Fitters change a worn welding collet on the robot with a 17 mm spanner, and need a nut that clamps it firmly enough to pass up to 1,500 A. The collet's body is 13.6 mm across, and its ring, 14.9 mm across and 2.5 mm thick, lies against the end of a bronze nipple with an M16 x 1 thread 7 mm long; a wider body begins 9 mm behind that end. The nut is tightened with 10 N m, works among spatter, and a steel foot passes 25 mm from the axis; 400 a year.

Everything depends on a narrow ledge: between the 13.65 mm bore and the collet's 14.9 mm ring there are only 28 mm². At 10 N m the nut pulls with about 10 / (0.2 x 0.016) = 3.1 kN, which presses the ledge with 110 MPa. Phosphor bronze carries that, and it is turned from bar.

The nut is 19.5 mm across and 16.5 mm long. Its rear end stops 0.5 mm short of the wider body, so the force goes into the collet's ring and nowhere else.

Four flats, 17 mm across, are milled from the front face to 5 mm behind it. There the wall under them is 1.7 mm. Over the 16 mm thread it would be only 0.5 mm, so the flats end before the bore widens. They run out through the front face because an ordinary 17 mm spanner is some 7 mm thick: behind a collar of 1.5 mm they would lie in a groove only 3.5 mm wide, which it doesn't enter. So the spanner grips 5 mm and overhangs the front by some 2 mm, where only the 13.6 mm collet is in its way.

The part in build123d (millimetres):

```python
"""Collet nut. Its front face is at y = 0 and +y points to the rear; the nipple's end comes at y = 8.

Names that end in _Y are stations along the weld axis, counted from the whole head's origin.
"""

from build123d import *

REAR = (0, 1, 0)
PLAY = 0.05
LEAD_IN = 0.5


def stepped(*rows, start=0, ends=(LEAD_IN, LEAD_IN), inside=False):
    """(diameter, y) corners of a turned outline. A row is (diameter, y where it ends), and a cone adds its end diameter."""
    corners = []
    for d, end, *cone in rows:
        corners += [(d, start), (cone[0] if cone else d, end)]
        start = end
    way = 2 if inside else -2
    (d0, y0), (d1, y1) = corners[0], corners[-1]
    corners = [(d0 + way * ends[0], y0), (d0, y0 + ends[0]), *corners[1:-1], (d1, y1 - ends[1]), (d1 + way * ends[1], y1)]
    return list(dict.fromkeys(corners))


def bored(*rows, **more):
    return stepped(*rows, inside=True, **more)


RECEIVER_Y = -47.5
RECEIVER_L = 47.5
NIPPLE_M = 16
NIPPLE_L = 9
COLLET_Y = -157
COLLET_D = 13.6
COLLET_RING = 2.5
COLLET_SEAT = RECEIVER_Y - RECEIVER_L - NIPPLE_L - COLLET_Y
NUT_Y, NUT_D, NUT_L, NUT_FLATS, NUT_FLATS_FROM, NUT_FLATS_L = -112, 19.5, 16.5, 17, 0, 5  # the flats are open to the front, for a spanner thicker than they are long
NUT_OUT = stepped((NUT_D, NUT_L))
NUT_IN = bored((COLLET_D + PLAY, COLLET_Y + COLLET_SEAT - COLLET_RING - NUT_Y), (NIPPLE_M - 1, 7.2), (NIPPLE_M, NUT_L), ends=(0, 0))  # its 10 N m press the ledge with 110 MPa


def across(y=0):
    """The sketch plane square to the weld axis: its x is x, its y is z."""
    return Plane.XZ.offset(-y)


def half_section(outside, inside=()):
    """The face that is revolved about Y for a turned piece."""
    y0, y1 = outside[0][1], outside[-1][1]
    inside = list(inside) or [(0, y0), (0, y1)]
    if inside[-1][1] < y1:
        inside += [(0, inside[-1][1]), (0, y1)]
    return Face(Wire.make_polygon([(d / 2, y, 0) for d, y in outside + inside[::-1]]))


with BuildPart() as piece:
    revolve(half_section(NUT_OUT, NUT_IN), Axis.Y)
    with BuildSketch(across(NUT_FLATS_FROM)):
        Circle(NUT_D)
        Rectangle(NUT_FLATS, NUT_FLATS, mode=Mode.SUBTRACT)
    extrude(amount=NUT_FLATS_L, dir=REAR, mode=Mode.SUBTRACT)

result = piece.part
```
